The electronics on top of a driverless truck need a cover that one fitter can take off. 100 a year, and tooling must stay cheap.

Datum: the middle of the cover's rear top edge; u runs forward as negative numbers along the top, which falls 7.5° toward the nose.

- The body is 1,124 mm wide. A metal lid begins behind u = 0, and a lower hood ends under the cover's front edge.
- A fixed post, 150 mm square, stands through the cover at u = -645. A pendant on its back reaches to u = -521 higher up. The post stays in place when the cover comes off.
- On each side, y = 465 out, sit a lamp, a reset button and a stop button with 22 mm threads, at u = -610, -540 and -485. Brackets under them at u = -575 and -448 take the push of a hand.
- A collar that closes the gap round the post is held at u = -605, y = ±140. Two latches sit on the front at y = ±205.
- A screen pod, 300 mm wide, is screwed to the post's front and lies over the cover from there to its front edge.

A shell this large at 100 a year suits thermoforming: one ABS sheet over a single-sided tool, then trimmed. The wall is about 5.2 mm after drawing.

The shape follows from that process. The sides have 1.5° of draft, the front leans by 26°, and the top's edges have a 26 mm outer radius, so the sheet doesn't thin at a sharp corner. A raised middle and two shoulders, 36 mm lower, stiffen the top and give the buttons a flat seat.

A slot 200 mm wide, open at the front, runs back to u = -515. It leaves 25 mm on each side of the post and ends 6 mm beyond the pendant, so the hood lifts and draws rearward off the post. The collar and the screen pod cover the slot, and come off before the hood.

Each shoulder has three 26 mm holes for the buttons and two 5.5 mm holes over the brackets. Pilot holes of 3.2 mm take the tapping screws of latches and collar.

The model, in CadQuery:

```python
"""Top hood."""

import math
import cadquery as cq

HALF = 562
BELT_Z = 455
EDGE_X = -1495
SWEEP_X = -50
BROW_Z = 1180
DRAFT = 1.5
HOOD_WALL = 5.2
BROW_X, BROW_LEAN, HOOD_SLOPE, HOOD_EDGE_R = -1538, 26, 7.5, 26
LID_X = -660
LID_Z = 1442
SHOULDER, SKIRT, SKIRT_R = 36, 106, 130  # below the hood's top face
TOP = cq.Location((LID_X, 0, LID_Z), (0, -HOOD_SLOPE, 0))
PAD_U = -540
PAD_Y = 465
PAD_SCREWS, PAD_BUTTONS = [(-35, 0), (92, 0)], [(-70, 0), (0, 0), (55, 0)]
LATCH_Y, PAD_PILOTS = 205, (-20, 20)
POST_SLOT = 200
SLOT_R = 20
SLOT_END = -515
COLLAR_PADS = [(-605, y) for y in (-140, 140)]
CLEAR = {5: 5.5}


def outline(*corners):
    """A closed outline; a corner (x, y, r) is rounded."""
    wire = cq.Wire.makePolygon([cq.Vector(c[0], c[1], 0) for c in corners], close=True)
    for c in corners:
        if len(c) > 2:
            corner = min(wire.Vertices(), key=lambda v: math.dist(v.toTuple()[:2], c[:2]))
            wire = wire.fillet2D(c[2], [corner])
    return cq.Sketch().face(wire)


def hood_plan(inset, z, radius=1330, corner=130):
    """The nose seen from above: a wide arc, two corners, and sides that run back."""
    lean = math.radians(BROW_LEAN)
    nose = BROW_X + (z - BROW_Z) * math.tan(lean) + inset / math.cos(lean) - inset
    half = HALF - (z - 1200) * math.tan(math.radians(DRAFT))
    cy = half - corner
    turn = math.asin(cy / (radius - corner))
    cx = nose + radius - (radius - corner) * math.cos(turn)
    end = math.radians(90)
    a, b, c = (
        (cx - (corner - inset) * math.cos(t), cy + (corner - inset) * math.sin(t))
        for t in (turn, (turn + end) / 2, end)
    )
    tail = (LID_X + 60, c[1])
    near = lambda p: (p[0], -p[1])
    return (
        cq.Workplane("XY", origin=(0, 0, z))
        .moveTo(*near(a))
        .threePointArc((nose + inset, 0), a)
        .threePointArc(b, c)
        .lineTo(*tail)
        .lineTo(*near(tail))
        .lineTo(*near(c))
        .threePointArc(near(b), near(a))
        .close()
        .val()
    )


def hood_body(inset):
    """The top hood's outer body: a leaning brow, two shoulders and a raised middle."""
    top, ramp = cq.Plane(TOP), inset * math.tan(math.radians(15))
    body = cq.Workplane(obj=cq.Solid.makeLoft([hood_plan(inset, z) for z in (1080, 1500)], True))
    half = [
        (330 - ramp, -inset, 60 - inset),
        (392 - ramp, -SHOULDER - inset, 30 + inset),
        (700, -SHOULDER - inset),
        (700, 400),
    ]
    section = outline(*half, *((-c[0], *c[1:]) for c in reversed(half)))
    across = cq.Plane(top.origin - top.xDir * 1300, cq.Vector(0, 1, 0), top.xDir)
    body = body.cut(cq.Workplane(across).placeSketch(section).extrude(2600))

    faces = [(f, f.normalAt()) for f in body.faces().vals()]
    roof = [e for f, n in faces if n.z > 0.7 for e in f.Edges()]
    walls = [e for f, n in faces if -0.5 < n.z < 0.7 and n.x < 0.9 for e in f.Edges()]
    rim = [e for e in roof if any(e.isSame(w) for w in walls)]
    return body.newObject(rim).fillet(HOOD_EDGE_R - inset)


def edge_x(z):
    """Where the nose hood ends on the side."""
    return SWEEP_X - math.sqrt((SWEEP_X - EDGE_X) ** 2 - (z - BELT_Z) ** 2)


def skirt_z(x):
    """Where the hood ends on the side."""
    slope = math.radians(HOOD_SLOPE)
    return LID_Z - SKIRT / math.cos(slope) + (x - LID_X) * math.tan(slope)


def skirt_corner():
    """The corner where the side's leaning front edge meets its top edge."""
    lean = math.tan(math.asin((BROW_Z - BELT_Z) / (SWEEP_X - EDGE_X)))
    x = edge_x(BROW_Z)
    x += (skirt_z(x) - BROW_Z) * lean / (1 - lean * math.tan(math.radians(HOOD_SLOPE)))
    return x, skirt_z(x)


def skin_at(body, y, z):
    """A place on the front of a cover, with z out of it."""
    start = cq.Vector(-2000, y, z)
    inside = cq.Edge.makeLine(start, cq.Vector(-1000, y, z)).intersect(body)
    point = min((v.Center() for v in inside.Vertices()), key=lambda p: p.x)
    face = body.facesIntersectedByLine(start.toTuple(), (1, 0, 0), direction="AlongAxis")[0]
    normal = face.normalAt(point)
    return cq.Plane(point, cq.Vector(0, 0, 1).cross(normal), normal)


def hood_shell():
    body = hood_body(0)
    room = cq.Workplane("XY", origin=(-1800, 0, BROW_Z)).box(
        LID_X + 50 + 1800, 1400, 1600 - BROW_Z, centered=(False, True, False)
    )
    part = body.cut(hood_body(HOOD_WALL)).intersect(room)

    x, z = skirt_corner()
    back = LID_X + 60
    side = outline(
        (2 * edge_x(BROW_Z) - x, 2 * BROW_Z - z),
        (x, z, SKIRT_R),
        (back, z + (back - x) * math.tan(math.radians(HOOD_SLOPE))),
        (back, 2 * BROW_Z - z),
    )
    part = part.cut(cq.Workplane("XZ", origin=(0, 700, 0)).placeSketch(side).extrude(1400))

    for s in (-1, 1):
        place = skin_at(body.val(), s * LATCH_Y, BROW_Z + 24)
        part = part.cut(
            cq.Workplane(place)
            .workplane(offset=1)
            .pushPoints([(u, 0) for u in PAD_PILOTS])
            .circle(3.2 / 2)
            .extrude(-8)
        )
    return part


def pegs(d, points, z):
    return cq.Workplane("XY", origin=(0, 0, z)).pushPoints(points).circle(d / 2).extrude(-8)


def make_top_hood():
    """Drawn with its top face on z = 0 and its rear edge on x = 0."""
    shell = cq.Workplane(obj=hood_shell().val().moved(TOP.inverse))
    room = cq.Workplane("XY", origin=(-1000, 0, -300)).box(
        1000, 1400, 310, centered=(False, True, False)
    )
    # a slot under the pod and the collar, so that the hood slides off the post
    slot = (
        cq.Workplane("XY", origin=(-1100, 0, -400))
        .box(SLOT_END + 1100, POST_SLOT, 800, centered=(False, True, False))
        .edges("|Z")
        .fillet(SLOT_R)
    )
    part = shell.intersect(room).cut(slot)
    for points, d in ((PAD_BUTTONS, 26), (PAD_SCREWS, CLEAR[5])):
        places = [(PAD_U + x, s * PAD_Y + y) for s in (-1, 1) for x, y in points]
        part = part.cut(pegs(d, places, 1 - SHOULDER))
    return part.cut(pegs(3.2, [(x + u, y) for x, y in COLLAR_PADS for u in PAD_PILOTS], 1))


result = make_top_hood()
```
